A small cross pin drives the toothed blade of a hand-operated pipe shear. It sits in two link plates, each 1.5 mm thick and 3.6 mm apart, with 3.1 mm holes. Between them it bears on the blade's teeth, 2.8 mm thick, whose seats have a 1.55 mm radius.

The worst push is 1,950 N, and the pin slides over a tooth after every squeeze. It has to stay in the link for the life of the tool, and it must go in from one side. Overall there is 11 mm of width, centred on the link. Lubrication is whatever oil is left. We need 50,000 a year.

The seats fix the diameter at 3 mm, so material has to provide the strength. Each plate carries 975 N. With the load spread over 2.8 mm of blade, the bending moment is 975 × 1.85 = 1,800 N mm and the stress about 680 MPa. Case-hardening steel 16MnCr5 gives a hard skin for the sliding, over a tough core. The shank is ground after hardening.

A 5 mm head, 1 mm thick, holds one side. On the other a groove of 2.8 mm diameter takes a standard 3 mm circlip. It starts 6.7 mm under the head, 0.1 mm beyond the outer plate, so the pin can turn and spread its wear. The groove lies outside the loaded length and doesn't weaken it.

The whole pin is 9.4 mm long and fits the width. It is cold headed, and both ends are chamfered by 0.2 mm.

The model, in FreeCAD:

```python
"""Pawl pin. Z = 0 is under the head, 3.3 mm from the link's middle, and the shank points toward -Z."""

import FreeCAD as App
import Part
from FreeCAD import Vector

PIN_D = 3
LINK_T = 1.5
LINK_GAP = 3.6
LINK_HALF = LINK_GAP / 2 + LINK_T
PIN_HEAD_D, PIN_HEAD_H, PIN_END, PIN_CHAMFER = 5, 1, 1.2, 0.2
CLIP_GROOVE_D = 2.8
CLIP_T = 0.4
GROOVE_START, GROOVE_WIDTH = 2 * LINK_HALF + 0.1, CLIP_T + 0.1

shank_length = GROOVE_START + GROOVE_WIDTH + PIN_END
shank = Part.makeCylinder(PIN_D / 2, shank_length, Vector(0, 0, -shank_length))
head = Part.makeCylinder(PIN_HEAD_D / 2, PIN_HEAD_H)
pin = shank.fuse(head).removeSplitter()

end_edges = [
    e
    for e in pin.Edges
    if abs(e.CenterOfMass.z + shank_length) < 1e-4 or abs(e.CenterOfMass.z - PIN_HEAD_H) < 1e-4
]
pin = pin.makeChamfer(PIN_CHAMFER, end_edges)

groove_base = Vector(0, 0, -GROOVE_START - GROOVE_WIDTH)
groove = Part.makeCylinder(PIN_D, GROOVE_WIDTH, groove_base).cut(
    Part.makeCylinder(CLIP_GROOVE_D / 2, GROOVE_WIDTH, groove_base)
)

result = pin.cut(groove)
Part.show(result)
```
